A small circuit board beside each fuse lights a lamp when the fuse blows. It needs a spring contact to each end cap of the fuse, and that contact is your part. Two per fuse and six fuses a box make 240,000 a year.

Datum: the middle of the fuse, on its axis; x toward the cap, y toward the board. The board's underside is at y 8, and the contact is soldered to it between x 5 and x 7.8. The cap is 10.3 mm in diameter and runs from x 9.5 to 19. The pocket round the contact ends at x 15.3.

To change a fuse, people slide it lengthways. One contact then meets the caps tip first, the other root first, and neither may catch. The current is below 1 mA. The contact has to keep pressing for the life of the box, at up to 65 °C.

Current hardly matters here; a light, lasting pressure does. I use a strip of phosphor bronze, 3 mm wide and 0.15 mm thick, stamped in a progressive die and tinned so that it solders well.

From its flat root on the board the leaf slopes down at 34 degrees to a rounded knee near x 12.5, well inside the cap's length. Free, the knee lies 0.33 mm inside the cap's surface, so the fuse has to lift it. The force is 3 x 110,000 x 0.00084 x 0.33 / (4.7² x 5.6) = 0.74 N. The root then sees 0.74 x 4.7 / 0.0113 = 308 N/mm², which spring bronze holds. At 0.3 mm thickness the stress would double, close to where spring bronze yields.

Beyond the knee the tip turns up at 20 degrees and ends 0.4 mm clear of the cap. A fuse from either direction therefore meets a ramp. The tip stops at x 14.7, inside the pocket.

CAD program (OpenSCAD, mm):

```openscad
// Lamp leaf.

$fn = 96;

LAMP_AT = 8;
LEAF_T = 0.15;
LEAF_W = 3;
LEAF_R = 0.8;
LEAF = [[5.2, LAMP_AT - LEAF_T / 2], [7.8, LAMP_AT - LEAF_T / 2], [12.5, 4.8], [14.7, 5.6]];  // drawn 0.3 into the cap

function unit(v) = v / norm(v);
function heading(a, b) = atan2(b[1] - a[1], b[0] - a[0]);
function left(angle) = [-sin(angle), cos(angle)];

// The arc that rounds corner b at radius r, shifted d to the left of the line.
function bend(a, b, c, r, d) =
    let (
        u = unit(b - a),
        v = unit(c - b),
        turn = atan2(cross(u, v), u * v),
        s = sign(turn),
        start = heading(a, b),
        centre = b - u * r * tan(abs(turn) / 2) + s * r * left(start),
        steps = ceil($fn * abs(turn) / 360)
    )
    [for (i = [0 : steps]) centre + (d - s * r) * left(start + turn * i / steps)];

// One side of the strip, d to the left of its middle line.
function side(points, r, d) =
    let (n = len(points))
    concat(
        [points[0] + d * left(heading(points[0], points[1]))],
        [for (i = [1 : n - 2]) each bend(points[i - 1], points[i], points[i + 1], r, d)],
        [points[n - 1] + d * left(heading(points[n - 2], points[n - 1]))]
    );

function reverse(list) = [for (i = [len(list) - 1 : -1 : 0]) list[i]];

// The section of a bent strip, from the corners of its middle line.
module strip(points, thick, radius) {
    r = radius + thick / 2;
    polygon(concat(side(points, r, -thick / 2), reverse(side(points, r, thick / 2))));
}

linear_extrude(height = LEAF_W, center = true)
    strip(LEAF, LEAF_T, LEAF_R);
```
